Children pose the right arm of this toy raptor by hand, from 16° behind its hanging position to 96° forward, and it should stay where it is put. It mounts on a flank wall 2 mm thick with a 7.25 mm hole on the shoulder's axis, at the floor of a recess of 8 mm radius that is open below and in front; the recess's rear side runs straight down, 6.2 mm behind the axis, and its upper side runs forward, 3° below level, 6.9 mm above the axis, and both can act as stops. The arm must hold a 70 N pull, its claws should be harmless to a face, the benches want no extra fastener there, and 200,000 a year are required.

Soft claws and a joint without a fastener both point to TPE. The arm, its three fingers and its pivot are one moulding.

The pivot is a mushroom with a 7 mm neck and a 10.2 mm head. Warmed, it is pushed through the flank; a 2.6 mm core down its middle and a tapered nose help the head to fold. Its rear ledge is square, so that it doesn't slip back out. A 70 N pull puts about 2.2 MPa on the neck and 1.7 on the ledge, though only a test shows whether the head stays through.

Friction has to hold the pose. The neck is 1.7 mm long in a 2 mm wall, so the head and a 10 mm pad squeeze the flank between them all the time.

The shoulder's inner side is flat, with a heel that reaches 12 mm below the axis. It meets the recess's rear side at −16° and its upper side at 96°.

The model, in CadQuery:

```python
"""Right arm, in the toy's coordinates: x is forward, y to the toy's left and z up.
The shoulder's axis runs along y at x = 36, z = 60, and the recess's floor lies at y = -19.
The arm is drawn on the left, at +y, and mirrored at the end."""

import math
import cadquery as cq

RIGHT, LEFT = -1, 1
SHOULDER = (36, 60)
WALL = 2
RIB_DRAFT = 0.7
ARM_Y = 23.5
SHOULDER_CAP = [(34.7, 67.3, 37.3, 67.3, 0.9, 0), (31.2, 65.6, 40.8, 65.6, 3.1, 0.1), (28.7, 60.5, 43.3, 60.5, 5, 0.1), (29.8, 55, 42.8, 55, 4.5, 0.2)]
ARMS = {  # rear rail, front rail, half thickness, folds
    RIGHT: [*SHOULDER_CAP, (32, 50, 41.8, 50.2, 3.9, 0.2), (33, 44, 42.3, 46, 3.8, 0.2), (34.5, 37, 43, 43.8, 3.8, 0.2), (38.5, 33, 44.2, 43, 3.8, 0.2), (46.5, 35, 48, 43.5, 3.8, 0.25),
            (53, 37.5, 54.5, 44.7, 3.4, 0.3), (57, 35.5, 61, 44, 3.3, 0.3), (61.5, 31, 67.5, 42.3, 3.5, 0.3), (66, 29.5, 71.5, 40, 3.2, 0.2), (70, 32, 72.7, 36.5, 1.2, 0)],
    LEFT: [*SHOULDER_CAP, (32, 49, 42, 49.5, 3.9, 0.2), (32, 42, 42, 44, 3.8, 0.2), (31.5, 34.5, 42.3, 41.3, 3.8, 0.2), (35.5, 29.5, 43.3, 40.3, 3.8, 0.2), (45, 30, 47, 39.8, 3.8, 0.25),
           (56, 31.8, 56, 39, 3.3, 0.3), (64.5, 32.5, 60.3, 40.5, 3.3, 0.3), (71.5, 38.5, 62, 45, 3.5, 0.3), (74.5, 43, 65, 49, 3.2, 0.2), (73.5, 47.5, 70, 50, 1.2, 0)],
}
FINGERS = {  # each centre line: root, two knuckles, the claw's root, bend and tip
    RIGHT: [[(63, 39.7), (73.5, 39.7), (83, 40.2), (92, 35), (96.3, 32), (99.3, 27.8)],
            [(65, 36.7), (73.5, 32.7), (80.3, 28.5), (84, 21.5), (85.3, 17.8), (85, 14.2)],
            [(61.5, 36.5), (67, 29.7), (71.3, 23.3), (71, 18.6), (69.7, 17.1), (68, 16.2)]],
    LEFT: [[(65, 41), (65.3, 51), (66.2, 59), (69.7, 64), (73, 66.1), (76.8, 66.2)],
           [(67.5, 43), (73, 50.3), (78, 54.5), (85, 53.3), (88.6, 51.2), (90.7, 47.8)],
           [(68, 40.5), (76, 44), (82.8, 43.3), (84.6, 36.3), (84.3, 32.3), (82.8, 28.5)]],
}
FINGER_RADIUS, CLAW_RADIUS = 2.7, 2.1
ARM_MUSCLES = [(36, 60, 36.5, 56, 6, 0.6), (31.5, 53, 37, 50.5, 1.6, -0.6), (37, 50.5, 42, 52.5, 1.6, -0.6), (36.5, 50, 36.5, 42, 1.5, -0.5), (39.5, 48, 40, 44, 2.5, 0.4)]
FOLD_PITCH = 3.4
SHOULDER_PAD_Y = 19
ARM_SEAT = [(-6.2, 0), (-3.1, -12), (5.2, -12), (6.8, -0.5), (4, 6.2), (-4, 6.2)]  # the shoulder's flat underside; its heel meets the recess's sides
PEG_NECK, PEG_HEAD, PEG_LAND, PEG_NOSE, PEG_CORE, ARM_PAD, ARM_SQUEEZE = 7, 10.2, 1.2, 2.6, 2.6, 10, 0.3


def pairwise(items):
    return zip(items, items[1:])


def running(steps):
    """The running totals of the steps, from 0."""
    totals = [0]
    for step in steps:
        totals.append(totals[-1] + step)
    return totals


def interval(knots, s):
    """The index of the interval between knots that holds s."""
    return min(max(sum(knot <= s for knot in knots) - 1, 0), len(knots) - 2)


def toward(start, length, angle):
    return (start[0] + length * math.cos(math.radians(angle)), start[1] + length * math.sin(math.radians(angle)))


def between(a, b, t):
    return (a[0] + (b[0] - a[0]) * t, a[1] + (b[1] - a[1]) * t)


def xyz(place, y=0):
    return (place[0], y, place[1])


def smooth(knots, rows):
    """A function that runs through the rows at the knots, and never overshoots them."""
    rates = [[(v - u) / (t1 - t0) for u, v in zip(a, b)] for (a, b), (t0, t1) in zip(pairwise(rows), pairwise(knots))]
    slopes = [rates[0], *([2 * p * q / (p + q) if p * q > 0 else 0 for p, q in zip(a, b)] for a, b in pairwise(rates)), rates[-1]]

    def row_at(s):
        k = interval(knots, s)
        h = knots[k + 1] - knots[k]
        t = min(max((s - knots[k]) / h, 0), 1)
        return [(1 + 2 * t) * (1 - t) ** 2 * a + t * (1 - t) ** 2 * h * p + t * t * (3 - 2 * t) * b + t * t * (t - 1) * h * q
                for a, b, p, q in zip(rows[k], rows[k + 1], slopes[k], slopes[k + 1])]

    return row_at


def spread(rows, step):
    """An even number of rows at equal steps through the given ones, each with its distance along the skin."""
    runs = running(math.hypot((math.dist(a[:2], b[:2]) + math.dist(a[2:4], b[2:4])) / 2, a[4] - b[4]) for a, b in pairwise(rows))
    row_at, count = smooth(runs, rows), 2 * round(runs[-1] / step / 2) + 1
    return [(runs[-1] * k / count, row_at(runs[-1] * k / count)) for k in range(count + 1)]


def railed(spine):
    """Rows with rails, from rows (x, z, half height, ...) along a centre line."""
    rows = []
    for k, (x, z, half, *rest) in enumerate(spine):
        a, b = spine[max(k - 1, 0)], spine[min(k + 1, len(spine) - 1)]
        way = math.degrees(math.atan2(b[1] - a[1], b[0] - a[0]))
        rows.append((*toward((x, z), half, way + 90), *toward((x, z), half, way - 90), *rest))
    return rows


def arch(span, high, count):
    """Evenly spaced points (across, up) of a half section, from rail to rail."""
    fine = [(span / 2 * (1 - math.cos(math.pi * k / 120)), high * math.sin(math.pi * k / 120)) for k in range(121)]
    runs = running(math.dist(a, b) for a, b in pairwise(fine))
    points = []
    for k in range(count + 1):
        s = runs[-1] * k / count
        i = interval(runs, s)
        points.append(between(fine[i], fine[i + 1], (s - runs[i]) / (runs[i + 1] - runs[i])))
    return points


def relief(strokes):
    """The height of these swellings and hollows at each place of the side view; they die out toward the parting."""

    def height(x, z, up):
        total = 0
        for x0, z0, x1, z1, half, high in strokes:
            if min(x0, x1) - half < x < max(x0, x1) + half:
                t = ((x - x0) * (x1 - x0) + (z - z0) * (z1 - z0)) / (math.dist((x0, z0), (x1, z1)) ** 2 + 1e-9)
                total += high * max(1 - (math.dist((x, z), between((x0, z0), (x1, z1), min(max(t, 0), 1))) / half) ** 2, 0) ** 2
        return total * min(up / 4, 1)

    return height


def fold(run, girth):
    """Wrinkles across a limb, 0 to 1: they wander, fork and fade round its girth."""
    wander = 0.3 * math.sin(girth / 2.9 + run / 7) + 0.22 * math.sin(girth / 1.7 - run / 3.1) + 0.3 * math.sin(run / 4.3)
    return math.sin(math.pi * (run / FOLD_PITCH + wander)) ** 2 * (0.75 + 0.25 * math.sin(girth / 2.3 + run / 2.1))


def sections(rows, step):
    """Each section's run and row, and how much room its two rails leave for folds, which die out inside a bend."""
    rows = spread(rows, step)
    for (run, row), (_, other) in zip(rows, [*rows[1:], rows[-2]]):
        yield run, row, [min(math.dist(row[k:k + 2], other[k:k + 2]) / step, 1.3) for k in (0, 2)]


def carve(row, points, run, folds, stretch, raised):
    """A half section's points as (x, up, z), lifted by folds and relief, with no overhang toward either rail."""
    span, last, pitch = math.dist(row[:2], row[2:4]), len(points) - 1, math.dist(*points[:2])
    lifted = []
    for k, (across, up) in enumerate(points):
        a, b = points[max(k - 1, 0)], points[min(k + 1, last)]
        way = math.atan2(b[1] - a[1], b[0] - a[0])
        rise = folds * fold(run, (k - last / 2) * pitch) * min(stretch[0] + (stretch[1] - stretch[0]) * across / span, 1) ** 2
        if raised:
            rise += raised(*between(row[:2], row[2:4], across / span), up)
        lifted.append([across - rise * math.sin(way), up + rise * math.cos(way) if 0 < k < last else 0])
    for k in range(1, last // 2):
        lifted[k][0] = max(lifted[k][0], lifted[k - 1][0])
        lifted[last - k][0] = min(lifted[last - k][0], lifted[last - k + 1][0])
    return [xyz(between(row[:2], row[2:4], across / span), up) for across, up in lifted]


def spline(points, tangents):
    return cq.Edge.makeSpline(points, tangents=tangents, parameters=list(range(len(points))), scale=False)


def limb(rows, step, count, lie, raised=None):
    """A whole limb, whose widest line lies at y = lie(x, z)."""
    wires = []
    for run, row, stretch in sections(rows, step):
        points = arch(math.dist(row[:2], row[2:4]), row[4], count)
        outer, inner = (carve(row, points, run, row[5], stretch, lift) for lift in (raised, None))
        ring = [cq.Vector(x, lie(x, z) + way * up, z) for way, half in ((1, outer[:-1]), (-1, inner[:0:-1])) for x, up, z in half]
        ring = ring[count // 2:] + ring[:count // 2 + 1]
        crown, keel = (ring[1] - ring[-2]) * 0.5, (ring[count + 1] - ring[count - 1]) * 0.5
        wires.append(cq.Wire.assembleEdges([spline(ring[:count + 1], [crown, keel]), spline(ring[count:], [keel * 0.97, crown * 0.97])]))
    return cq.Workplane(obj=cq.Solid.makeLoft(wires))


def post(place, d, tip, root, draft=RIB_DRAFT):
    """A round post or hole, d across at its tip, which widens toward its root."""
    wide = d + 2 * abs(root - tip) * math.tan(math.radians(draft))
    return cq.Workplane(obj=cq.Solid.makeCone(d / 2, wide / 2, abs(root - tip), cq.Vector(*xyz(place, tip)), cq.Vector(0, root - tip, 0)))


def ramp(v):
    """Nothing up to 0, and then a slope that begins softly."""
    return max(v, 0) ** 2 / (max(v, 0) + 4)


def arm_lie(side):
    """The left forearm points a little outward; the right hand hangs with its palm turned down."""
    if side == LEFT:
        return lambda x, z: ARM_Y + 0.18 * ramp(x - 44)
    return lambda x, z: ARM_Y + 0.6 * ramp(41 - z) - 0.1 * ramp(x - 55)


def finger_rows(line):
    root, first, second, nail, bend, tip = line
    f, c = FINGER_RADIUS, CLAW_RADIUS
    spine = [(*root, 0.6 * f, 0), (*between(root, first, 0.55), 1.08 * f, 0.3), (*first, f, 0.3), (*second, f, 0.3), (*between(second, nail, 0.55), 0.9 * f, 0.3),
             (*between(second, nail, 0.87), f, 0.1), (*nail, c, 0), (*bend, 0.88 * c, 0), (*between(bend, tip, 0.85), 0.55 * c, 0), (*tip, 0.28 * c, 0)]
    return railed([(x, z, r, r, folds) for x, z, r, folds in spine])


def mushroom():
    """An arm's pad, neck and head. The neck is shorter than the flank is thick, and that squeeze holds a pose."""
    face, ledge = SHOULDER_PAD_Y - ARM_SQUEEZE, SHOULDER_PAD_Y - WALL
    tip = ledge - PEG_LAND - PEG_NOSE
    return (
        cq.Workplane("XY", origin=xyz(SHOULDER))
        .polyline([(0, tip), (PEG_NECK / 2 - 0.2, tip), (PEG_HEAD / 2, ledge - PEG_LAND), (PEG_HEAD / 2, ledge), (PEG_NECK / 2, ledge), (PEG_NECK / 2, face),
                   (ARM_PAD / 2, face), (ARM_PAD / 2 + 1.2, ARM_Y - 0.5), (0, ARM_Y - 0.5)])
        .close()
        .revolve(360, (0, 0, 0), (0, 1, 0))
    )


side = RIGHT
seat_y = SHOULDER_PAD_Y + 0.4

# the ZX plane takes the outline as (z, x)
outline = [(z, x) for x, z in reversed(ARM_SEAT)]
seat_sketch = (
    cq.Sketch()
    .polygon([*outline, outline[0]])
    .vertices("not <X")
    .fillet(4)
    .reset()
    .vertices("<X")
    .fillet(0.8)
    .reset()
)
seat = (
    cq.Workplane("ZX", origin=xyz(SHOULDER, seat_y))
    .placeSketch(seat_sketch)
    .extrude(ARM_Y - 0.3 - seat_y, taper=-3)
)

part = limb(ARMS[side], 0.8, 14, arm_lie(side), raised=relief(ARM_MUSCLES))
for line in FINGERS[side]:
    part = part.union(limb(finger_rows(line), 0.7, 6, arm_lie(side)))
part = (
    part.cut(cq.Workplane("XZ").center(*SHOULDER).rect(22, 20).extrude(-seat_y))
    .union(seat)
    .union(mushroom())
    .cut(post(SHOULDER, PEG_CORE, ARM_Y + 1, SHOULDER_PAD_Y - WALL - PEG_LAND - PEG_NOSE - 1))
)

result = part.mirror("XZ") if side == RIGHT else part
```
